A dog whistle is tuned by moving the closed end of its air chamber, and this piece is that end, its adjusting screw and the whistle's link to a key ring. Distances run forward from the whistle body's rear face. The body has an M5.5 x 0.5 thread to 17 mm, a 5 mm core hole to a flat step at 18.5 mm, and then a 4.3 mm H7 bore, which gets 5 µm of plating. The piston's face must travel from 30.95 mm, where it stops positively, back to 20.95 mm, and come right out for cleaning. A 3.3 mm long lock nut on the same thread bears on the rear face at every setting, pulling with up to 150 N, and must slide off over the rear end. A split ring of two 1.2 mm coils, 18 mm outside, hangs at the rear and may be pulled with 100 N. Production is 200,000 a year, for damp pockets.

I turn it from C360 brass in one chucking, so that piston and thread share an axis, then drill the eye and nickel plate it.

The piston is 4.21 mm across, which leaves 0.06 to 0.09 mm of play once both pieces are plated: close enough to need no seal. It is 10.95 mm long, and 2.2 mm is still in the bore at the lowest note.

A 4.75 mm shoulder meets the body's step and sets the highest note. The 3.8 mm relief in front of it lets it seat flat. The thread runs from 3.8 mm behind the rear face to 16 mm ahead of it. The nut thus has thread at the highest note, and 11 turns stay in the body at the lowest.

The tail is 4.7 mm, under the nut's 4.96 mm core, so the nut slides over it. Its 2.8 mm eye passes both coils, stacked 2.4 mm high, on their curve, and is countersunk on both sides. About 5 mm² remains beside the eye: 20 MPa at 100 N.

The model, in CadQuery:

```python
"""Plunger."""

import cadquery as cq

THREAD_D, PITCH = 5.5, 0.5  # tuning thread, ISO 261 M5.5 x 0.5
CORE_D = THREAD_D - PITCH
EDGE = 0.2
BORE_D = 4.3  # the body's air chamber, reamed H7
STEP_X = 18.5  # the plunger's stop; one diameter of thread is still engaged at the lowest note
TAP_L = STEP_X - 3 * PITCH
WINDOW_X = 34  # front wall of the sound opening in the body's side
PLUG_PROUD = 0.65  # the plug in front of the air chamber reaches this far back into that opening
PLUG_X = WINDOW_X - PLUG_PROUD
NUT_L = 3.3
CHAMBER_L = 2.4
PISTON_X = PLUG_X - CHAMBER_L
PISTON_D = BORE_D - 0.09  # 0.06 to 0.09 of play once both are plated, which takes up the run-out to the thread
RELIEF_D, RELIEF_L = 3.8, 1.5  # lets the shoulder seat flat
SHOULDER_D = CORE_D - 0.25  # meets the step, and is the thread's run-out
THREAD_FROM, THREAD_TO = -NUT_L - PITCH, TAP_L - 2 * PITCH
CENTRE_D = 1.5  # centre hole in the piston's face
TAIL_X, TAIL_D, TAIL_CHAMFER = -12, 4.7, 0.3
EYE_X, EYE_D, EYE_SINK_D = -8.4, 2.8, 4.2


def plunger_outline():
    """From the tail's end: tail, thread, stop shoulder, relief and piston."""
    tail, thread, shoulder, relief, piston = (d / 2 for d in (TAIL_D, THREAD_D, SHOULDER_D, RELIEF_D, PISTON_D))
    return [(TAIL_X, tail - TAIL_CHAMFER), (TAIL_X + TAIL_CHAMFER, tail), (THREAD_FROM, tail),
            (THREAD_FROM + thread - tail, thread), (THREAD_TO - thread + shoulder, thread), (THREAD_TO, shoulder),
            (STEP_X, shoulder), (STEP_X, relief), (STEP_X + RELIEF_L, relief), (STEP_X + RELIEF_L, piston),
            (PISTON_X - EDGE, piston), (PISTON_X, piston - EDGE)]


# the outline ends with the centre hole's cone
plunger = (
    cq.Workplane("XY")
    .polyline([(TAIL_X, 0), *plunger_outline(), (PISTON_X, CENTRE_D / 2), (PISTON_X - CENTRE_D / 2, 0)])
    .close()
    .revolve(360, (0, 0, 0), (1, 0, 0))
)

# eye for the split ring, countersunk from both sides
for plane, side in (("ZX", 1), ("XZ", -1)):
    plunger = (
        plunger.copyWorkplane(cq.Workplane(plane, origin=(EYE_X, side * TAIL_D / 2, 0)))
        .pushPoints([(0, 0)])
        .cskHole(EYE_D, EYE_SINK_D, 90, depth=TAIL_D)
    )

result = plunger
```
